- The moving contact of a 50 A breaker pole. It swings up to 24 degrees on a carrier.
- Datum: its pivot, a 2 mm pin with 2.2 mm free between boss and pin head. x points along the arm, y toward the fixed contact.
- Fixed contact: a silver alloy tip, 4 x 4 mm, at x = 13.1, y = 8.35 when open. The open gap must be at least 4 mm.
- Spring: 4 mm outside, 2.8 mm inside, at x = -5.1. It pushes toward -y with 13 N open and 19 N closed.
- Carrier's stop for the open arm: y = -1.2, from x = -7.6 to -4.7.
- On a short circuit a plastic heel strikes the +y edge between x = 0 and 3.5.
- A 7.5 mm² braid ends in a solid tab, 5 mm long, on the -y edge at about x = 6 to 11. It reaches 0.9 mm past the arm's middle plane.
- An arc runner's knee stands at x = 19.7, y = -3.1.
- 4,000 operations; 1,500,000 a year.

Spring, tip and heel act in one plane, so the arm is a flat copper stamping, 2 mm thick, with 0.1 mm of play on each side at its pin.

- Copper keeps the loss low. The fixed side has the silver tip, so here silver plating has to do, at the price of faster wear.
- A rounded bump meets the tip and leaves 5.6 mm when open.
- The braid's tab lies on a straight back edge over 1.9 x 5 = 9.5 mm², more than the braid's section. Current runs only from there to the bump, through at least 4.2 x 2 = 8.4 mm², and never through the pivot.
- The tail has a peg 1.6 mm wide. Its diagonal of 2.6 mm fits inside the spring.
- The tail is weakest 2.2 mm from the spring, where it is 2.8 mm high: 19 x 2.2 / (2 x 2.8² / 6) = 16 N/mm², little even for soft copper.
- The nose reaches x = 17.5. When open it stands about 2 mm from the runner, so the arc can cross.

The model, in build123d:

```python
"""Contact arm."""

from build123d import *

EYE_D = 2.15
ARM_Z = 1
SPRING_X = -5.1
SEAT_Y = 0.8
ARM_BACK = -2.7
TAIL_BACK = -1.2
ARM = [(-7.1, TAIL_BACK, 0.5), (-4.5, TAIL_BACK, 1), (-1.6, ARM_BACK, 2), (17.5, ARM_BACK, 1), (17.5, -0.6, 1),
       (13.2, 3.4, 3), (9.8, 1.5, 2), (5.9, 1.5, 1), (4.3, 2.7, 1),
       (-1.6, 2.7, 2), (-2.9, SEAT_Y), (SPRING_X + 0.8, SEAT_Y), (SPRING_X + 0.8, 2.8), (SPRING_X - 0.8, 2.8),
       (SPRING_X - 0.8, SEAT_Y), (-7.1, SEAT_Y)]


def outline(corners):
    """A face from its corners; a third number rounds one."""
    with BuildSketch() as sketch:
        Polygon(*[corner[:2] for corner in corners], align=None)
        for x, y, radius in [corner for corner in corners if len(corner) == 3]:
            fillet(sketch.vertices().sort_by_distance((x, y))[0], radius)
    return sketch.face()


def straight(face, z0, z1, mode=Mode.ADD):
    extrude(Pos(0, 0, z0) * face, z1 - z0, dir=(0, 0, 1), mode=mode)


with BuildPart() as arm:
    straight(outline(ARM), 0, 2 * ARM_Z)
    Hole(EYE_D / 2)

result = arm.part
```
